A hydraulic tank hangs on the wall inside a loader's cabinet. This part closes the tank at the back and carries it. Positions are from the tank body's lower front corner, rearwards and up.

- The body is 878 long, 205 high and welded from 5 mm sheet. Full, the tank weighs about 90 kg.
- The wall has M12 threads at 50, 260 and 820, height 222, and at 100, 260 and 520, height -17.
- The tank goes in sideways through a door opening that reaches from -60 to 230 in height. It may be moved up or down a little once inside.
- A pump motor is already in place. From 580 rearwards its top is at -26, and the tank must pass over it.
- Oil inside, vibration and shocks from digging.
- 60 a year.

If the back sheet is larger than the tank, it can be wall and hanger in one, with no brackets. It is laser-cut from 5 mm S235, like the rest of the tank, and welded all round.

It stands 32 above and below the body, which puts the bolt holes 17 from the tank and leaves room for a socket. Six holes of 13.5 share the 90 kg.

The lower strip ends at 550, just past its last bolt. Behind that the sheet reaches only 6 below the body, enough for a weld. This is for fitting: the tank goes in 9 mm low, so its upper edge, at 237 in place, passes the opening at 228. The short lower edge then clears the pump motor by 11 mm, where a full strip would hit it. Once inside, the tank is lifted onto its bolts.

CAD program (CadQuery, mm):

```python
"""Tank back. X points rearwards and Y up; the tank body's lower front corner is at (-390, 1050), and the wall at Z = 0."""

import cadquery as cq

CLEAR = {4: 4.5, 5: 5.5, 6: 6.6, 8: 9, 10: 11, 12: 13.5, 16: 17.5}
TANK_X = (-390, 488)
TANK_Z = (1050, 1255)
TANK_T = 5
TANK_EAR = 32
TANK_BOLTS, TANK_EAR_END = [(x, TANK_Z[1] + 17) for x in (-340, -130, 430)] + [(x, TANK_Z[0] - 17) for x in (-290, -130, 130)], 160

(x0, x1), low, high = TANK_X, TANK_Z[0] - TANK_EAR, TANK_Z[1] + TANK_EAR

back = (
    cq.Workplane("XY")
    .polyline([(x0, low), (TANK_EAR_END, low), (TANK_EAR_END, TANK_Z[0] - 6), (x1, TANK_Z[0] - 6), (x1, high), (x0, high)])
    .close()
    .extrude(TANK_T)
    # the lower rear corner stays sharp
    .edges("|Z")
    .filter(lambda e: not (e.Center().x > x1 - 1 and e.Center().y < TANK_Z[0]))
    .fillet(8)
    .faces(">Z")
    .workplane(origin=(0, 0, 0))
    .pushPoints(TANK_BOLTS)
    .hole(CLEAR[12])
)

result = back
```
